Four of these hold the floating body of a robotic mower on its posts, so 80,000 are needed a year. Each must snap over a 12 mm ball by hand, let it swivel 21 degrees on its 6.8 mm neck, and let go for service. From the ball's centre, the mouth of the body's tube lies 3.8 mm below, with a bore of 17.4 mm and an outside diameter of 21.2; a clamping plate with a 15 mm hole has its upper face 5 mm below. Each carries about 7 N of body weight in sun-warmed, damp air, and must quieten rattles.

Snapping on by hand and damping rattles both ask for something soft, so the socket is pressed in EPDM, which stands weather, and is stripped off the ball of its core.

The cavity is 12.1 mm across and the mouth 10.2, so the rubber has to open by nearly 2 mm to pass the ball. The mouth is no tighter because the neck, leaning 21 degrees, just clears it; below that it flares to 13.6 mm.

A 21 mm flange, 1.5 mm thick, lies in the 1.2 mm gap between tube and plate. It is squeezed by a fifth, so the socket stays in the body when the ball is pulled out. The outside is about 17.4 mm and fills the tube, which backs the rubber all round. The closed crown tapers above the ball.

The part in OpenSCAD (millimetres):

```openscad
// Post socket, z up: the ball's centre lies at z = 50, the clamping plate's upper face at z = 45.

$fn = 96;

BALL_Z = 50;
BALL_R = 6;
KEEPER_Z = 45;

// Half section (radius, z), turned about z
rotate_extrude()
    difference() {
        polygon([
            [6.8, KEEPER_Z],
            [10.5, KEEPER_Z],
            [10.5, KEEPER_Z + 1.5],
            [8.75, KEEPER_Z + 1.5],
            [8.6, BALL_Z + 3.5],
            [6, BALL_Z + 6],
            [3, BALL_Z + 7.6],
            [0, BALL_Z + 7.6],
            [0, BALL_Z],
            [5.1, BALL_Z],
            [5.1, BALL_Z - 3.7]
        ]);
        translate([0, BALL_Z])
            circle(BALL_R + 0.05);
    }
```
